- Holds a kart's steering pinion and rack in mesh. 50 a year, outdoors.
- Datum: pinion axis at the underside; x across, y rearward, z up.
- Pinion: 28.5 mm over its teeth, z = 11 to 27. Bearings 28 x 8 at z = 2 to 10 and 32 x 9 at z = 32 to 41.
- Rack: along x, at y = −21.25, z = 19. Two bronze guides hold it; each has a 24 mm spigot, 12 mm long, and a shoulder at x = ±26.
- Mesh pad: 10.15 mm diameter, 12 mm long. It presses on the rack from the front and is set by an M12 screw.
- Foot plate below: M5 clearance holes at (0, −46) and (±18, 18).
- Cover above: M4 clearance holes at (±21, 0) and (0, 21).
- Frame posts leave 105 mm across.
- Load: 3.6 kN along the rack, which pushes the gears apart with 1.3 kN.

Gear mesh depends on the distance between two crossing bores, so both belong in one solid block. I mill it from 6061-T6 bar, 52 mm wide and 41 mm high, and anodise it.

All pinion bores step down from the top: 32, 29.5, 28 and 24 mm. They can be cut in one clamping and stay in line. The 2 mm floor left round the 24 mm hole carries the lower bearing.

A single 24 mm bore is reamed right across for both guides, so they share one axis. It breaks into the pinion bore, and that opening is where the teeth meet.

The front narrows to a nose that ends at y = −55. Its hole is drilled 10.2 mm, the tapping size for M12. The outer 16 mm is threaded for the adjusting screw, and the plain rest guides the pad with 0.05 mm of play.

The part in OpenSCAD (millimetres):

```openscad
// Rack housing.

$fn = 96;
eps = 0.01;

LEAD_IN = 0.4;
RING_PRESS = 0.01;
PITCH = [[3, 0.5], [4, 0.7], [5, 0.8], [6, 1], [8, 1.25], [10, 1.5], [12, 1.75]];
TAP_DRILL = [[3, 2.5], [4, 3.3], [5, 4.2], [6, 5], [8, 6.8], [10, 8.5], [12, 10.2]];

PROFILE = 40;
HALF = PROFILE / 2;
LOW_Z = 142;
BEARING_6002 = [15, 32, 9];
BEARING_6001 = [12, 28, 8];
MODULE = 1.5;
TEETH = 17;
RACK_Z = 189;
RACK_D = 20;
RACK_OFFSET = MODULE * TEETH / 2 + RACK_D / 2 - MODULE;  // the rack lies ahead of the pinion
FOOT_T = 8;
HOUSING_W = 52;
HOUSING_H = 41;
HOUSING_NOSE = -55;
GUIDE_SEAT = [24, 12];
HOUSING_Z = LOW_Z + HALF + FOOT_T;
HOUSING_SCREWS = [[0, -46], [18, 18], [-18, 18]];
COVER_SCREWS = [[21, 0], [0, 21], [-21, 0]];

SEAT_R = (BEARING_6002[1] - RING_PRESS) / 2;
SEAT_W = BEARING_6002[2];
MESH_Z = RACK_Z - HOUSING_Z;
LOW_BEARING_Z = 2;
TOP_BEARING_Z = HOUSING_H - SEAT_W;
HOUSING_BORES = [
    [2 * SEAT_R, TOP_BEARING_Z],
    [29.5, LOW_BEARING_Z + BEARING_6001[2] + 0.5],
    [BEARING_6001[1] - RING_PRESS, LOW_BEARING_Z],
    [24, -eps]
];

function xy(p) = [p[0], p[1]];
function unit(v) = v / norm(v);

// The points of corner p between its neighbours a and b, an arc where p has a radius
function corner(a, p, b, steps = 24) =
    len(p) < 3 ? [p] :
    let (
        u = unit(xy(a) - xy(p)),
        v = unit(xy(b) - xy(p)),
        half = acos(u * v) / 2,
        centre = xy(p) + unit(u + v) * p[2] / sin(half),
        start = xy(p) + u * p[2] / tan(half) - centre,
        from = atan2(start[1], start[0]),
        sweep = (cross(u, v) < 0 ? 1 : -1) * (180 - 2 * half)
    )
    [for (i = [0:steps]) centre + p[2] * [cos(from + sweep * i / steps), sin(from + sweep * i / steps)]];

// A face through corners [u, v], or [u, v, radius] where they are rounded.
module outline(points) {
    n = len(points);
    polygon([for (i = [0:n - 1]) each corner(points[(i + n - 1) % n], points[i], points[(i + 1) % n])]);
}

// Holes enter the material at z = 0 and run along +z
module plain(d, depth, sink = 0) {
    translate([0, 0, -eps])
        cylinder(d = d, h = depth + eps);
    if (sink > 0)
        translate([0, 0, -eps])
            cylinder(r1 = sink / 2 + eps, r2 = d / 2 - 0.2, h = (sink - d) / 2 + 0.2 + eps);
}

module reamed(d, depth) {
    plain(d, depth, d + 2 * LEAD_IN);
}

module tapped(m, depth) {
    plain(m, depth, m > 4 ? m + 2 * LEAD_IN : 0);
    plain(lookup(m, TAP_DRILL), depth + 2 * lookup(m, PITCH));
}

module housing_holes() {
    translate([HOUSING_W / 2, -RACK_OFFSET, MESH_Z])
        rotate([0, -90, 0])
            reamed(GUIDE_SEAT[0], HOUSING_W + eps);
    for (p = HOUSING_SCREWS)
        translate([p[0], p[1], 0])
            tapped(5, 9.5);
    for (p = COVER_SCREWS)
        translate([p[0], p[1], HOUSING_H])
            rotate([180, 0, 0])
                tapped(4, 9);
    translate([0, HOUSING_NOSE, MESH_Z])
        rotate([-90, 0, 0]) {
            plain(lookup(12, TAP_DRILL), 24);
            tapped(12, 16);
        }
}

w = HOUSING_W / 2;

difference() {
    linear_extrude(HOUSING_H)
        outline([
            [w, w, 8], [-w, w, 8], [-w, -37], [-14, -43, 7.5],
            [-12, HOUSING_NOSE, 4], [12, HOUSING_NOSE, 4], [14, -43, 7.5], [w, -37]
        ]);
    for (b = HOUSING_BORES)
        translate([0, 0, b[1]])
            cylinder(d = b[0], h = HOUSING_H);
    housing_holes();
}
```
